Please design the panel that carries the electrics in a gantry bridge's cabinet. Twelve a year, one design for both bridges.

The cabinet is 595 mm wide and 842.5 high inside. Datum is the middle of its floor edge; leads come up from below and need 50 mm free there.

Units, each held by two M5 screws one above the other (x, y; spacing):
- drives: -200, -95, 10 and 115, 620; 242
- small drive, one bridge only: 210, 620; 182
- breaker 220, contactors 160 and 105, earth terminal -35, all at 280; 102
- power supply: 30, 280; 142
- safety relay: 135, 135; 112

The brake board, centred at -150, 280, has six M3 standoffs at x ±74 and 0, y ±44. An M6 earth screw sits at -35, 110. The units weigh about 15 kg and shake with the bridge. Screw ears are 3 mm thick.

Fifteen kilograms on a moving bridge need a panel that doesn't drum, and threads that can be reached from the front only.

I use 5 mm S235 sheet, laser-cut, with tapped holes. An M5 x 8 screw through a 3 mm ear then fills the 5 mm of thread, and no nuts are needed behind. Holes are drilled and tapped before the panel is welded into the cabinet, as no drill press reaches that deep into it.

It is 595 mm wide, so both edges meet the cabinet's sides and can be welded there. It starts 60 mm above the floor, which leaves the leads their room, and is 752.5 mm high, so it stops 30 mm below the top.

The holes for the small drive are in every panel. Two unused threads cost less than a second drawing.

The part in CadQuery (millimetres):

```python
"""Mounting plate."""

import cadquery as cq


def grid(xs, ys):
    return [(x, y) for x in xs for y in ys]


CABINET = (600, 600, 850)
CABINET_T = 2.5
CABINET_FLOOR = (610, 610, 5)
MOUNT_T = 5
PANEL_EARTH = (-35, 110)
PANEL_UNITS = {"Servo drive": (90, 230, 190), "Z servo drive": (90, 230, 220), "Spread drive": (50, 170, 150), "Breaker": (54, 90, 75), "Contactor": (45, 90, 90), "Power supply": (60, 130, 120), "Earth terminal": (30, 90, 60),
               "Safety relay": (45, 100, 115)}
PANEL_PLACES = [("Servo drive", -200, 620), ("Servo drive", -95, 620), ("Servo drive", 10, 620), ("Z servo drive", 115, 620), ("Spread drive", 210, 620),
                ("Breaker", 220, 280), ("Contactor", 160, 280), ("Contactor", 105, 280), ("Power supply", 30, 280), ("Earth terminal", -35, 280), ("Safety relay", 135, 135)]
EAR = 12
BOARD_AT = (-150, 280)
BOARD_SCREWS = grid((-74, 0, 74), (-44, 44))


def shifted(points, x=0, y=0):
    return [(a + x, b + y) for a, b in points]


def ear_screws(size):
    return [(0, -size[1] / 2 - EAR / 2), (0, size[1] / 2 + EAR / 2)]


SHELL_H = CABINET[2] - CABINET_FLOOR[2] - CABINET_T

mount = (
    cq.Workplane("XY", origin=(0, 60, 0))
    .box(CABINET[1] - 2 * CABINET_T, SHELL_H - 90, MOUNT_T, centered=(True, False, False))
    .faces(">Z")
    .workplane(origin=(0, 0, MOUNT_T))
    .pushPoints([point for name, x, y in PANEL_PLACES for point in shifted(ear_screws(PANEL_UNITS[name]), x, y)])
    .hole(5)
    .pushPoints(shifted(BOARD_SCREWS, *BOARD_AT))
    .hole(3)
    .pushPoints([PANEL_EARTH])
    .hole(6)
)

result = mount
```
